The rear body of a rover turns 16 degrees each way about an upright pin on the centre body. This part closes the rear body round that joint, against dust and rain. Two a year.

Distances are from the pin's axis, heights from the ground.

- Body: its floor is at 119.8, its wall tops at 306.6. The wall's outer face lies 12 mm in front of the axis. It can be cut open, and takes M3 screws 44 mm to each side at heights 150 and 280.
- Centre body: a tail of 34 mm radius, at 187 to 202, reaches in from the front. On it sits the pin's flange, top at 209.7, then a 30 mm collar that rises into the body. The rear body is lowered onto the pin. The gap to the tail must stay too narrow for a finger.
- The centre body's wall is 68 mm in front of the axis; leave 25 mm.
- The lid needs an M3 fixing 30 mm in front of the axis.

Below, the centre body's tail must come into the rear body; above, the joint's parts stick out of it. So the part is a pocket that bulges inward, a deck, and a hood that bulges outward. All are round about the pin, so turning changes no gap.

The pocket's radius is 36 mm, which leaves 2 mm round the tail at every angle. It is open below, so the body can be lowered over the pin. The deck's underside is at 213, 3.3 mm above the flange, where a foam ring seals. Its 33 mm hole clears the collar.

Walls are 1.6 mm. The hood's 37.6 mm radius leaves 30 mm to the centre body. A flange 100 mm wide and 3 mm thick takes four M3 screws in 6 mm holes, sized for metal sleeves that keep the clamping force off the nylon. A boss under the lid holds a threaded insert.

Two opposed bulges would need a costly mould; at two a year it is sintered in PA12 and dyed black.

CAD program (OpenSCAD, mm):

```openscad
// Steering cowl. Closes the rear body round the steering joint. The keel's round tail turns in the round pocket under its deck, the pin rises through the deck and a dust ring,
// and the hood above is round about the axis, so that it never nears the centre body. A bead of sealant joins it to the tub and its rim; it is left out.
// The origin is on the ground under the rear axle, 170 behind the pin's axis, and the front is toward -y.

$fn = 192;
eps = 0.01;

REAR_Y = 388;
STEER_Y = 218;
SHEET = 1.21;
INSERT_HOLE = [4, 6];  // diameter and depth, for an M3 heat-set insert
BUSH_FLANGE_D = 30;
KEEL_Z = 187;
KEEL_T = 15;
KEEL_TOP = KEEL_Z + KEEL_T;
CLAMP_LOW = 121;
END_TOP = 312;
REAR_BACK = -182;
GASKET_GAP = 3;
END_RIM = END_TOP - SHEET - GASKET_GAP;
END_WALL = END_RIM - SHEET;
PIVOT_Y = STEER_Y - REAR_Y;  // the steering axis in the rear module
COWL_R = 37.6;
COWL_T = 1.6;
COWL_DECK = KEEL_TOP + 11;
COWL_W = 100;
COWL_FLANGE_T = 3;
COWL_SCREWS = [for (s = [-1, 1], z = [150, 280]) [s * 44, z]];
NOSE_SCREW = [0, PIVOT_Y - 30];
NOSE_BOSS = 9;
LIMITER_D = 6;
END_FLOOR = CLAMP_LOW - SHEET;

inner = COWL_R - COWL_T;
face = REAR_BACK - COWL_FLANGE_T;

module about_pivot(r) {
    translate([0, PIVOT_Y]) circle(r);
}

module flange() {
    translate([-COWL_W / 2, face]) square([COWL_W, COWL_FLANGE_T]);
}

// Round behind the steering axis, and straight from there to the face of the cowl's flanges.
module cowl_plan(r) {
    difference() {
        union() {
            about_pivot(r);
            translate([-r, PIVOT_Y - r]) square([2 * r, r]);
        }
        translate([-2 * r, face - 2 * r]) square([4 * r, 2 * r]);
    }
}

module hood_plan() {
    difference() {
        union() {
            about_pivot(COWL_R);
            flange();
        }
        about_pivot(inner);
        translate([-COWL_W / 2, REAR_BACK]) square(COWL_W);
    }
}

module nose_plan() {
    length = NOSE_SCREW[1] - PIVOT_Y + COWL_R - COWL_T / 2;
    translate(NOSE_SCREW) {
        circle(d = NOSE_BOSS);
        translate([-NOSE_BOSS / 2, -length]) square([NOSE_BOSS, length]);
    }
}

difference() {
    union() {
        // hood and nose boss, down from the top
        translate([0, 0, END_WALL]) mirror([0, 0, 1]) {
            linear_extrude(END_WALL - COWL_DECK - COWL_T + eps) hood_plan();
            linear_extrude(NOSE_BOSS) nose_plan();
        }

        // deck
        translate([0, 0, COWL_DECK]) linear_extrude(COWL_T) {
            about_pivot(COWL_R);
            cowl_plan(COWL_R);
            flange();
        }

        // pocket wall under the deck
        translate([0, 0, END_FLOOR]) linear_extrude(COWL_DECK - END_FLOOR + eps)
            difference() {
                union() {
                    cowl_plan(COWL_R);
                    flange();
                }
                about_pivot(inner);
            }
    }

    // flange screws
    for (p = COWL_SCREWS)
        translate([p[0], REAR_BACK + eps, p[1]]) rotate([90, 0, 0])
            cylinder(d = LIMITER_D, h = COWL_FLANGE_T + 2 * eps);

    // pin and dust ring
    translate([0, PIVOT_Y, COWL_DECK - eps])
        cylinder(d = BUSH_FLANGE_D + 3, h = COWL_T + 2 * eps);

    // nose insert
    translate([NOSE_SCREW[0], NOSE_SCREW[1], END_WALL - INSERT_HOLE[1]])
        cylinder(d = INSERT_HOLE[0], h = INSERT_HOLE[1] + eps);
}
```
